Three identical pillars hold two plates of a switch mechanism apart. Two of them also anchor other parts. Heights count from the rear plate's front face.

- Plates: steel, 3 mm thick and parallel, 117 mm apart. Each has a 5.5 mm hole on the pillar's axis, and screws are reached from outside the plates.
- First pillar: a tension spring with a 3 mm wire hook pulls on it sideways at 102 mm, with 240 N at rest and 310 N when each switching stroke stretches it 5 mm further. The hook must not wander along the pillar.
- Second pillar: the forked arm of a damper straddles it at about 88 mm. The fork is 10.1 mm wide and pushes with 6 N m / 0.054 m = 111 N at each switching stroke.
- Any pillar may be fitted in any of the three places.
- Inside a closed cabinet, at up to 40 °C outside.
- 1,500 a year.

The damper's fork fixes the diameter: 10 mm bright bar fits its 10.1 mm slot without further turning. Free-cutting steel suits a part that is mostly threads and one groove, and zinc protects it.

Each end is tapped M5, 12 mm deep. An M5 × 12 screw through the 3 mm plate uses 9 mm of that. The length of 117 mm sets the distance between the plates.

A groove 3.5 mm wide, with its middle at 102 mm, keeps the 3 mm hook in place. Only one pillar needs it, but all three have it, so there is one part to stock and none to mix up. The grooved end must point away from the rear plate: the other way up the pillar fits too, but its groove then lies at 15 mm and misses the hook.

The groove is also the weakest place. Taken as a beam on two supports, the pillar sees at most 310 × 102 × 15 / 117 = 4,050 N mm there. The root is 8 mm across, and the drilled hole for the thread reaches into it, which leaves a section modulus of 46 mm³ and a stress of 87 MPa.

The part in build123d (millimetres):

```python
"""Rear pillar. The detent spring hooks into the groove of one."""

from build123d import *

DECK = 88
REAR_DECK = 52
FRONT_DECK = REAR_DECK + DECK
FRAME_T = 3
GEAR_PLATE = 120
PILLAR_D = 10
PILLAR_TAPPED = 12
PILLAR_DRILLED = 15
HOOK_GROOVE = (8, 3.5)
DASHPOT_HUB = (20, 18)
STAR_LEVEL = (REAR_DECK + FRONT_DECK + DASHPOT_HUB[1]) / 2
PITCHES = {2: 0.4, 3: 0.5, 4: 0.7, 5: 0.8, 6: 1, 8: 1.25, 22: 1.5}
CUT = Mode.SUBTRACT


def boss(d, z0, z1, places=((0, 0),), mode=Mode.ADD):
    with Locations([(x, y, (z0 + z1) / 2) for x, y in places]):
        Cylinder(d / 2, abs(z1 - z0), mode=mode)


def drill(d, z0, z1, places=((0, 0),)):
    boss(d, z0, z1, places, CUT)


def outline(points):
    """A face through corners (x, y) or (x, y, radius)."""
    with BuildSketch(mode=Mode.PRIVATE) as face:
        corners = [p[:2] for p in points]
        clockwise = sum(a[0] * b[1] - a[1] * b[0] for a, b in zip(corners, corners[1:] + corners[:1])) < 0
        Polygon(corners[::-1] if clockwise else corners, align=None)
        for x, y, r in (p for p in points if len(p) > 2):
            fillet(face.vertices().sort_by_distance((x, y, 0))[0], r)
    return face.sketch


def turned(profile, mode=Mode.ADD):
    """Revolves corners (radius, z) about the z axis."""
    revolve(Plane.XZ * outline(profile), Axis.Z, mode=mode)


def ring_groove(root, first, last):
    turned([(root / 2, first), (root, first), (root, last), (root / 2, last)], CUT)


def pillar(length, thread, across=PILLAR_D):
    boss(across, 0, length)
    for d, depth in ((thread, PILLAR_TAPPED), (thread - PITCHES[thread], PILLAR_DRILLED)):
        drill(d, 0, depth)
        drill(d, length - depth, length)


HOOK_SEAT = (HOOK_GROOVE[0], *(STAR_LEVEL - FRAME_T + s * HOOK_GROOVE[1] / 2 for s in (-1, 1)))

with BuildPart() as post:
    pillar(GEAR_PLATE - FRAME_T, 5)
    ring_groove(*HOOK_SEAT)

result = post.part
```
